For wafers of 100 to 200 mm, and round plates up to 410 g at no more than 2,190 rpm, our spin coater needs an exchangeable vacuum chuck, fitted by hand.

Seat and datum: a flat 28 mm face. Through it stands the spindle's nose, 9.97 mm across and 20 mm high, which delivers vacuum of at least 55 kPa at its tip and carries an O-ring (1.5 mm cord on a 7.4 mm groove floor) at 3.5 mm. Two pointed pins, 3 mm thick and 8 mm high, stand 10 mm either side of the axis; any angle of fitting should do. The cup's neck, 32 mm inside and 34 mm outside, ends 17.5 mm above the seat, and liquid should be kept out of it.

The flat of a 100 mm wafer lies 47.3 mm from its centre, and the chuck must stay inside it. The hardest case is a 55 g wafer, 1 mm off centre at 6,000 rpm, with ramps of 0.45 N m. Photoresist, PGMEA and isopropanol get on it. Plan for 100 a year.

Grip asks for a large face, and the 100 mm wafer limits it. At 85 mm the edge stays 4.8 mm inside that wafer's flat, so resist at the rim does not reach the chuck.

Four ring channels and four spokes carry the vacuum out to 82.5 mm: 5,346 mm² × 0.055 MPa = 294 N. With wet friction of 0.1 that resists 29 N, against 0.055 × 0.001 × 628² = 22 N. Ramp torque comes on top: 0.45 N m at a mean radius of 27.5 mm is 16 N, and √(22² + 16²) = 27 N. Vacuum out to only 77.5 mm would fall 2 N short, and the wafer could slip, so I set the outer channel close to the rim and leave a land of 1.25 mm to seal it. The 2 N to spare are few, and wet grip at full speed is still to be tested.

A thin, wide plate must stay flat, so I use 6061, far stiffer than plastic. It is turned, lapped to 0.005 mm and anodised black against scratches. The plate tapers from 6 mm at the hub to 3 mm at the rim, which saves inertia where it counts most. Its underside starts 21.5 mm up, about 4 mm over the cup's neck, and roofs it. But it falls 3 mm from rim to hub, so liquid that creeps round a plain rim at rest could run down the hub into the neck. So the rim has a lip, 1 mm wide at its edge, that reaches 3 mm below the underside there, and the liquid drips off it into the cup. The lip's inner face leans outward, so that spinning clears it too. It weighs 3 g.

The 28 mm hub has a 10 mm bore that squeezes the O-ring by 13%, and ten pin holes whose funnels overlap, so it seats at any angle.

The model, in FreeCAD:

```python
"""Wide chuck. Its plate roofs the cup's neck and stays 4.8 inside the flat of a 100 mm wafer (SEMI M1).
At 55 kPa it holds with 294 N: with no side pull that carries 1.6 N m dry and 0.81 wet, against 0.45 in the hardest ramp or stop.
With a wafer 1 mm off centre at full speed, side pull and ramp take 27 N of the 29 N wet grip."""

import math

import FreeCAD as App
import Part
from FreeCAD import Vector

EDGE = 0.3
PIN_CIRCLE = 20
NOSE_D = 10
NOSE_BORE = 3.5
CHUCK_D = 28
WIDE_CHUCK_D, WIDE_CHUCK_H, WIDE_CHUCK_RIM, WIDE_HUB_H = 85, 27.5, 3, 21.5  # exchange chuck for wafers of 100 to 200
WIDE_LIP_H, WIDE_LIP_EDGE, WIDE_LIP_ROOT = 3, 1, 2  # drip lip under the rim: height, width at its edge and at its root
WIDE_CHANNEL_CIRCLES = (21, 41, 61, 81)  # the outer one leaves a land of 1.25 at the rim
CHANNEL_W = 1.5
CHANNEL_DEEP = 0.5
CHANNELS = 4
PIN_HOLES, PIN_HOLE_D, PIN_HOLE_DEEP, FUNNEL_D, FUNNEL_ANGLE, CHUCK_MOUTH = 10, 3.3, 9, 6.5, 60, 0.6


def half_section(*points):
    """The half section of a round piece, as (radius, height)."""
    corners = [Vector(r, 0, z) for r, z in points]
    return Part.Face(Part.makePolygon(corners + corners[:1]))


def land(r, low, high, below=0, above=0, slope=1):
    """One diameter of a turned outline, with a chamfer below and above: negative in a bore, and slope times as long as deep."""
    start = [(r - below, low), (r, low + abs(below) * slope)] if below else [(r, low)]
    finish = [(r, high - abs(above) * slope), (r - above, high)] if above else [(r, high)]
    return start + finish


WIDE_RIM_Z = WIDE_CHUCK_H - WIDE_CHUCK_RIM  # the plate's underside at the lip
WIDE_CHUCK_OUTSIDE = [*land(CHUCK_D / 2, 0, WIDE_HUB_H, EDGE), (WIDE_CHUCK_D / 2 - WIDE_LIP_ROOT, WIDE_RIM_Z),
                      (WIDE_CHUCK_D / 2 - WIDE_LIP_EDGE, WIDE_RIM_Z - WIDE_LIP_H), *land(WIDE_CHUCK_D / 2, WIDE_RIM_Z - WIDE_LIP_H, WIDE_CHUCK_H)]
WIDE_CHUCK_INSIDE = [*land(NOSE_D / 2, 0, WIDE_HUB_H, -CHUCK_MOUTH, slope=2.5), *land(NOSE_BORE / 2, WIDE_HUB_H, WIDE_CHUCK_H)]
circles = WIDE_CHANNEL_CIRCLES

section = half_section(*WIDE_CHUCK_OUTSIDE, *reversed(WIDE_CHUCK_INSIDE))
chuck = section.revolve(Vector(0, 0, 0), Vector(0, 0, 1), 360)

floor = Vector(0, 0, WIDE_CHUCK_H - CHANNEL_DEEP)
channels = []
for d in circles:
    ring = Part.makeCylinder((d + CHANNEL_W) / 2, CHANNEL_DEEP, floor)
    channels.append(ring.cut(Part.makeCylinder((d - CHANNEL_W) / 2, CHANNEL_DEEP, floor)))
spoke = Part.makeBox(circles[-1] / 2, CHANNEL_W, CHANNEL_DEEP, floor + Vector(0, -CHANNEL_W / 2, 0))
for i in range(CHANNELS):
    channels.append(spoke.rotated(Vector(0, 0, 0), Vector(0, 0, 1), i * 360 / CHANNELS))
chuck = chuck.cut(channels[0].multiFuse(channels[1:]).removeSplitter())

funnel_h = FUNNEL_D / 2 / math.tan(math.radians(FUNNEL_ANGLE / 2))
pin_hole = Part.makeCylinder(PIN_HOLE_D / 2, PIN_HOLE_DEEP).fuse(Part.makeCone(FUNNEL_D / 2, 0, funnel_h))
pin_hole.translate(Vector(PIN_CIRCLE / 2, 0, 0))
for i in range(PIN_HOLES):
    chuck = chuck.cut(pin_hole.rotated(Vector(0, 0, 0), Vector(0, 0, 1), i * 360 / PIN_HOLES))

result = chuck.removeSplitter()
Part.show(result)
```
